We need a hand knob for the suction lock of a kitchen grinder. Taken off, it is also what the cook pushes meat down the hopper with, so it must pull off by hand and have a face that meat cannot enter.

Distances are along its axis from the middle of the base:
- The driven shaft is 26 mm in diameter and ends at 52. Its socket is a hexagon 19 mm across flats, trimmed to 19.8 mm over two opposite corners, down to a step at 36. It goes on inward at 17.6 mm across flats, which its draft brings down to 17.4 at the windows.
- Two opposite windows in the shaft, 6 mm wide, run from 23.5 to 27.5. They lie a quarter turn from the trimmed corners.
- The base has a 55.6 mm hole round the shaft. Round that hole the wall's outer face lies between 40 and 54. Behind the wall the same width is clear inward to 18.
- The hopper narrows to about 79 × 69 mm above the auger.

A wet hand must be able to apply 2.5 N m. It is washed at 60 °C. Make 100,000 a year.

Grip with wet fingers decides the outside: three round lobes with hollow flanks, within a 54 mm circle, on a round skirt of 55 mm. The skirt enters the base's hole with 0.3 mm a side, turns in it with 0.5 to 0.7 mm, as it tapers, and also passes down the hopper. The face is closed and slightly dished, for pushing meat.

It is injection moulded in ABS with 2.2 mm walls, cored from the hidden side.

A hollow hexagon, 18.8 mm across flats, carries the torque and stands on the socket's step. The two trimmed corners let it in only two ways, and in both the hooks meet the windows.

The two hooks are 5 mm wide and about 1.1 mm thick. They bend in by 0.6 mm over some 9 mm, a strain of 1.5 × 1.1 × 0.6 / 9², about 1.2 %. Their backs slope, so a firm pull frees the knob without a button.

Off the shaft, the palm presses on the skirt's open end. A skirt that ended level with the hexagon, at 36, would leave the hooks standing 12 mm out of it, where they can hurt the hand or snap off into the meat. So the skirt runs inward to 20, which covers the hooks by 4 mm and stays within the room behind the base's wall by 2 mm. No slide can reach the hooks in there: the mould draws the core of the hollow hexagon first, and the hooks then spring in by 0.7 mm off the rest, a strain of about 1.4 %.

The model, in FreeCAD:

```python
"""Knob."""

import math

import FreeCAD as App
import Part
from FreeCAD import Vector

DRAFT = 0.6
PLAY = 0.2  # across the flats, between the hexagon and its socket
BARB = 0.6
SHAFT_HEX = 19
HOOK_AT = 27.5
HOOK_X = 8.7
KNOB_HOLLOW = 15
CLIP_W = 5
KNOB_R, KNOB_IN, KNOB_STEP, KNOB_FACE, KNOB_WALL = 27.5, 36, 56, 75, 2.2
SKIRT_IN = 20  # covers the hooks, which end at 24, when the knob is off and the palm presses here


def keyed_hexagon(across, z):
    """Two opposite corners are cut off, so that it fits only two ways."""
    x, y = across / 2, across / 2 / math.sqrt(3)
    key_y = across / 2 + 0.4
    key_x = across - math.sqrt(3) * key_y
    corners = [(x, -y), (x, y), (key_x, key_y), (-key_x, key_y), (-x, y), (-x, -y), (-key_x, -key_y), (key_x, -key_y)]
    return [Vector(px, py, z) for px, py in corners + corners[:1]]


def lobes(z, tip_r, tip_angle, flank_r, corner):
    """The knob's outline: three round tips and three hollow flanks."""
    def at(r, a):
        return Vector(r * math.cos(math.radians(a)), r * math.sin(math.radians(a)), 0)

    # Circle of the flank that faces +X
    end = at(tip_r, 60 - tip_angle)
    centre_x = (tip_r**2 - flank_r**2) / (2 * (end.x - flank_r))
    hollow_r = centre_x - flank_r
    centre = Vector(centre_x, 0, 0)

    # Rounded corner between that flank and the next tip
    reach = tip_r - corner
    cosine = (reach**2 + centre_x**2 - (hollow_r + corner)**2) / (2 * reach * centre_x)
    middle = at(reach, math.degrees(math.acos(cosine)))
    on_tip = middle * (tip_r / reach)
    on_flank = centre + (middle - centre) * (hollow_r / (hollow_r + corner))
    on_corner = middle + (on_tip + on_flank - middle * 2).normalize() * corner

    third = [Vector(p.x, -p.y, 0) for p in (on_tip, on_corner, on_flank)]
    third += [at(flank_r, 0), on_flank, on_corner, on_tip, at(tip_r, 60), at(1, 120) * third[0].x + at(1, 210) * third[0].y]
    edges = []
    for a in (0, 120, 240):
        turn = App.Rotation(Vector(0, 0, 1), a)
        points = [turn.multVec(p) + Vector(0, 0, z) for p in third]
        edges += [Part.Arc(*points[i:i + 3]).toShape() for i in (0, 2, 4, 6)]
    return Part.Wire(edges)


def edges_at(shape, z):
    """The edges that lie at height z."""
    return [e for e in shape.Edges if all(abs(v.Z - z) < 1e-3 for v in e.Vertexes)]


def knob_body(inset):
    """The knob's outside, or with an inset the room in it: a round skirt, three lobes and a dished face."""
    # Drawn on the -X side, so that the seam runs under a lobe
    profile = Part.makePolygon([
        Vector(0, 0, SKIRT_IN),
        Vector(-(KNOB_R - inset), 0, SKIRT_IN),
        Vector(-(KNOB_R - 0.4 - inset), 0, KNOB_STEP - inset),
        Vector(-14, 0, KNOB_STEP + 2 - inset),
        Vector(0, 0, KNOB_STEP + 2 - inset),
        Vector(0, 0, SKIRT_IN),
    ])
    skirt = Part.Face(profile).revolve(Vector(0, 0, 0), Vector(0, 0, 1), 360)
    skirt = skirt.makeFillet(1.5, edges_at(skirt, KNOB_STEP - inset))
    grip = Part.makeLoft([
        lobes(KNOB_STEP - 4, KNOB_R - 0.5 - inset, 21 - 2 * inset, 19.5 - inset, 3.5 - inset),
        lobes(KNOB_FACE - inset, KNOB_R - 1.8 - inset, 16.5 - 2 * inset, 15.5 - inset, 3.5 - inset),
    ], True)
    body = skirt.fuse(grip)
    if not inset:
        body = body.makeFillet(2.2, edges_at(body, KNOB_FACE))
    dish = Part.makeSphere(45, Vector(0, 0, KNOB_FACE - inset + 43.5), Vector(0, 1, 0))
    return body.cut(dish)


floor, back, ledge = KNOB_FACE - KNOB_WALL - 1.5, KNOB_HOLLOW / 2, HOOK_AT - 0.1
knob = knob_body(0).cut(knob_body(KNOB_WALL))

# Hollow hexagon that drives the cam shaft and stands on the step of its socket
height = floor + 1.8 - KNOB_IN
across = SHAFT_HEX - PLAY
slope = math.tan(math.radians(DRAFT))
driver = Part.makeLoft([
    Part.makePolygon(keyed_hexagon(across, KNOB_IN)),
    Part.makePolygon(keyed_hexagon(across + 2 * height * slope, KNOB_IN + height)),
], True, True)
low = keyed_hexagon(KNOB_HOLLOW, KNOB_IN)
high = keyed_hexagon(KNOB_HOLLOW - 2 * (floor - KNOB_IN) * slope, floor)
outlines = [low[::-1], high]
outlines += [[a, b, c, d, a] for a, b, c, d in zip(low, low[1:], high[1:], high)]
hollow = Part.Solid(Part.Shell([Part.Face(Part.makePolygon(points)) for points in outlines]))
knob = knob.fuse(driver).cut(hollow)

# Two hooks with sloping backs: a firm pull frees the knob, whose closed face then serves to push meat down
hook_profile = [
    (back, KNOB_IN),
    (back + 0.15, ledge - 3.4),
    (HOOK_X - 0.1, ledge - 3.4),
    (HOOK_X + BARB, ledge - 1.1),
    (HOOK_X + BARB, ledge - 0.5),
    (HOOK_X - 0.1, ledge),
    (HOOK_X, KNOB_IN),
    (back, KNOB_IN),
]
hook = Part.Face(Part.makePolygon([Vector(x, -CLIP_W / 2, z) for x, z in hook_profile]))
hook = hook.extrude(Vector(0, CLIP_W, 0))
knob = knob.fuse(hook).fuse(hook.mirror(Vector(0, 0, 0), Vector(1, 0, 0)))

result = knob
Part.show(result)
```
